To lift the deck off a cargo vehicle, people reach under its skirt, and the 3 mm steel side wall behind is cut away so that their fingers can rise with it. We need the piece that bridges this gap from inside and holds one end of a crossbar. Measure from the gap's foot and the wall's inner face: the gap is 100 mm wide, 169 high and open at the top. The crossbar is a steel tube 30 wide and 40 high, centred on the gap; it ends 20.5 mm inside the wall face, with its underside 133 mm above the foot. The skirt's inner face is 5.5 mm outside the wall face, and fingers need 20 mm clear behind it with no edge on the way up. The bar can press down with 1.5 kN. We need 400 a year, for indoor use.

The piece has to restore the wall's strength without putting anything in the fingers' way. A channel does both. It is laser-cut from 2 mm S235 and bent twice, so it welds directly to the steel wall and bar.

Its inside is 100 mm wide, the same as the gap, so the legs continue the gap's edges and leave no ledge. The back's inner face lies 18.5 mm inside the wall, which gives 24 mm behind the skirt. Its outer face then meets the crossbar's end at 20.5 mm.

The channel runs the full 169 mm. That gives long welds along both legs and 36 mm of the bar's height to weld to the back. Shear in the legs is only 1500 / (2 × 2 × 169) = 2.2 N/mm², so 2 mm is ample. The top and foot are open, and nothing crosses the path upward.

CAD program (CadQuery, mm):

```python
"""Finger chute. Bridges the gap in a side wall's top and carries the middle crossbar; it leaves no edge over the fingers that lift the deck.

The origin is on the ground at the vehicle's middle, z up: the gap's foot lies at z = 175 and the wall's inner face at y = 242.5.
"""

import cadquery as cq

WIDTH = 500
SKIN_T = 1.5
WALL_T = 3
THIN_T = 2
SKIN_IN = 3  # the skins stand this far inside the deck's edge, and its skirt clears the welded frame by 2.5
WALL_IN = SKIN_IN + SKIN_T
WALL_Y = WIDTH / 2 - WALL_IN - WALL_T
CHUTE_W, CHUTE_Y, CHUTE_Z = 100, 224, 175  # the fingers rise in it and out at the frame's top: its width, its back and its foot
WALL_TOP_Z = 344


def both_halves(half):
    return [*half, *[(-u, v) for u, v in half[::-1]]]


part = (
    cq.Workplane("XY", origin=(0, 0, CHUTE_Z))
    .polyline(
        both_halves(
            [
                (CHUTE_W / 2, CHUTE_Y),
                (CHUTE_W / 2, WALL_Y),
                (CHUTE_W / 2 + THIN_T, WALL_Y),
                (CHUTE_W / 2 + THIN_T, CHUTE_Y - THIN_T),
            ]
        )
    )
    .close()
    .extrude(WALL_TOP_Z - CHUTE_Z)
)
part = part.edges("|Z").edges(">>Y[1]").fillet(THIN_T)  # inside of the bends
part = part.edges("|Z").edges("<Y").fillet(2 * THIN_T)  # outside of the bends

result = part
```
